We need a housing for the gear and belt drive at the end of a robot cleaner's brush roller. Places are (y, z) in mm from the roller's axis; depth runs outward from the brush hood's end face.

- Hood: screw holes for 2.2 screws at (-17.5, 17.5) and (17.5, 17.5).
- Roller pulley: 11.2 in radius, in a ball bearing 16 across, depth 1 to 6. Its shaft passes inward, and its rim lies at depths 6.6 to 12.5.
- Idler at (-7, 32.8): 9.4 in radius, on a 2 mm pin that starts at depth 1.
- Motor at (-19, 32.8): face at depth 0, can on the hood's side, 6.35 boss, two M2.5 holes 17 apart, upright. Screw heads 5 across.
- Gears and belt fill depths 2.5 to 12.5. A separate cover closes the outside and holds the outer ends of the idler's pin and the pulley's shaft.
- Belt pull 20 N at worst; warm motor, dust and hair.
- Quantity: 60,000 a year.

Shaft centres matter most here: the belt pulls two of them together with 20 N beside a warm motor. Glass-filled nylon holds them, and one moulding sets all three. It doesn't hold them alone: the idler's pin has only 1.35 mm of hole here, and the outer ends of pin and pulley shaft sit in the cover. The cover shares the belt's pull, so it must be of the same nylon.

The case is a tub 13 deep, with a 2 mm floor and 1.8 walls. Its outline wraps three circles. The one at the motor is 13.6 in radius, which leaves room inside for the motor's screw heads at 11. The other two clear the pulley and the idler by about 1 mm.

A boss 20 across stiffens the bearing's seat, which is 15.91 for a press fit. Its last 2.9 mm is straight and the rest a lead-in, so the bearing starts square. The idler's pin sits in a small raised boss, on which the gear's hub can run.

One hood screw goes through the tub's floor. The other lies outside the outline, so a lug reaches out to it. The wall narrows toward the hood, but over the lug the mould's steel can only leave outward, so a plain wall would make an undercut there, of 0.12 mm in 11. A pad on the wall turns the slope round: it is 0.26 thick at the lug and thins to 0.03 at the rim. It is wider than the lug, because the lug's rounded roots block the steel too, and its ends lean by 3 degrees, where the mould's halves shut on each other. Three bosses in the wall take the cover's screws.

The model, in CadQuery:

```python
"""Drive case. The hood's end face is x = 0 and depth runs toward -x; y and z are measured from the roller's axis."""

from math import acos, atan2, copysign, cos, degrees, hypot, pi, radians, sin, tan
import cadquery as cq

SIDES = (1, -1)  # upper, lower

THIN = 2
DRAFT = 0.6
SHUT_OFF = 3  # where the halves of the mould shut on each other, they lean by so many degrees
LEAD_IN = 0.3
BAND = 2.9
BLEND = 0.9
SMALL_PILOT, SMALL_CLEAR, SMALL_BOSS = 1.75, 2.4, 4.8  # for 2.2 thread-forming screws
GEAR_PIN = 2
MOTOR_HOLES = 17
DRIVE_STAGE = (0.5, 12, 36)
IDLER_AT = (-7, 32.8)
DRIVE_MOTOR_AT = (IDLER_AT[0] - DRIVE_STAGE[0] * sum(DRIVE_STAGE[1:]) / 2, IDLER_AT[1])
DRIVE_DEPTH, DRIVE_SCREWS, DRIVE_MOUNTS = 13, [(-18.6, 2), (6, 38), (15.4, 3)], [(-17.5, 17.5), (17.5, 17.5)]


def around(x, *circles):
    """The outline, at x, of a belt laid round circles (y, z, r), given counter-clockwise."""
    normals = [
        atan2(b[1] - a[1], b[0] - a[0]) - acos((a[2] - b[2]) / hypot(b[0] - a[0], b[1] - a[1]))
        for a, b in zip(circles, circles[1:] + circles[:1])
    ]
    on = lambda c, a: (c[0] + c[2] * cos(a), c[1] + c[2] * sin(a))
    outline = cq.Workplane("YZ", origin=(x, 0, 0)).moveTo(*on(circles[0], normals[-1]))
    for k, circle in enumerate(circles):
        start, end = normals[k - 1], normals[k]
        outline = outline.threePointArc(
            on(circle, start + (end - start) % (2 * pi) / 2), on(circle, end)
        ).lineTo(*on(circles[(k + 1) % len(circles)], end))
    return outline.close()


def posts(places, d, a, b, draft=DRAFT):
    """Round bosses or holes from x = a to x = b, d across at a."""
    height, along = abs(b - a), cq.Vector(b - a, 0, 0)
    shapes = []
    for y, z in places:
        foot = cq.Vector(a, y, z)
        if draft:
            shapes.append(cq.Solid.makeCone(d / 2, d / 2 - height * tan(radians(draft)), height, foot, along))
        else:
            shapes.append(cq.Solid.makeCylinder(d / 2, height, foot, along))
    return cq.Workplane(obj=cq.Compound.makeCompound(shapes))


def holes(places, d, a, b):
    return posts(places, d, a, b, 0)


def lead_in(places, d, mouth, floor):
    return posts(places, d + 2 * LEAD_IN, mouth, mouth + copysign(LEAD_IN + 0.1, floor - mouth), 45)


def bores(places, d, mouth, floor):
    """Holes with a lead-in at their mouth."""
    return holes(places, d, mouth, floor).union(lead_in(places, d, mouth, floor))


def pilots(places, d, mouth, floor):
    """Cored holes for thread-forming screws: d across where the thread bites, with draft and a lead-in."""
    return posts(places, d + 0.06, mouth, floor).union(lead_in(places, d, mouth, floor))


def seat(d, mouth, floor):
    """A bearing's seat: a cone leads into a straight band."""
    band = floor - copysign(BAND, floor - mouth)
    cone = posts(
        ORIGIN, d + 2 * LEAD_IN, mouth, band + (band - mouth) / 4, degrees(atan2(LEAD_IN, abs(band - mouth)))
    )
    return holes(ORIGIN, d, band, floor).union(cone)


def inside_corners(body):
    """The edges at which two faces of a piece meet in a sharp inside corner."""
    solid = body.solids().val()
    corners = []
    for edge in solid.Edges():
        faces = edge.ancestors(solid, "Face").Faces()
        if len(faces) != 2:
            continue
        middle = edge.positionAt(0.5)
        n1, n2 = [face.normalAt(middle) for face in faces]
        # off one face and behind the other: there is material only at an inside corner
        if n1.cross(n2).Length > 0.3 and solid.isInside(middle + (n1 - n2) * 0.05):
            corners.append(edge)
    return corners


ORIGIN = [(0, 0)]


def motor_holes(at):
    return [(at[0], at[1] + side * MOTOR_HOLES / 2) for side in SIDES]


def drive_outline(x, inset=0):
    return around(x, (0, 0, 14.2 - inset), (*IDLER_AT, 12.3 - inset), (*DRIVE_MOTOR_AT, 13.6 - inset))


def drive_lug(x):
    return around(x, (8, 15.5, 5), (*DRIVE_MOUNTS[1], 3))


def drive_pad(x):
    """A strip of the wall at the rim, wider than the lug and its rounded roots."""
    return around(x, (11.8, 10.6, 1.2), (8.9, 21.4, 1.2))


case = (
    drive_outline(-DRIVE_DEPTH).extrude(DRIVE_DEPTH, taper=DRAFT)
    .union(posts(DRIVE_SCREWS, SMALL_BOSS + 0.4, -DRIVE_DEPTH, 0))
    .union(drive_lug(-THIN).extrude(THIN))
    .cut(drive_outline(-DRIVE_DEPTH, 1.8).extrude(DRIVE_DEPTH - THIN, taper=DRAFT))
    .union(posts(ORIGIN, 20, -THIN, -6))
)
case = case.newObject(inside_corners(case)).fillet(BLEND)

# pad over the lug: it narrows toward the rim, so that the mould's steel can leave outward
pad_depth = DRIVE_DEPTH + 0.2 - THIN
pad = (
    drive_outline(0, -0.15).extrude(pad_depth, taper=DRAFT)
    .mirror("YZ")
    .translate((0.2 - THIN, 0, 0))
    .intersect(drive_pad(-DRIVE_DEPTH).extrude(pad_depth, taper=SHUT_OFF))
)

case = (
    case.union(pad)
    .union(posts([IDLER_AT], 4.4, -THIN, -THIN - 0.35, draft=0))
    .cut(seat(15.91, -6, -1))  # 688 bearing
    .cut(holes(ORIGIN, 13.5, -6, 0))
    .cut(bores([IDLER_AT], GEAR_PIN + 0.02, -THIN - 0.35, -1))
    .cut(holes([DRIVE_MOTOR_AT], 6.5, -THIN, 0))
    .cut(holes(motor_holes(DRIVE_MOTOR_AT), 2.7, -THIN, 0))
    .cut(holes(DRIVE_MOUNTS, SMALL_CLEAR, -THIN, 0))
    .cut(pilots(DRIVE_SCREWS, SMALL_PILOT, -DRIVE_DEPTH, -1.5))
)

result = case
```
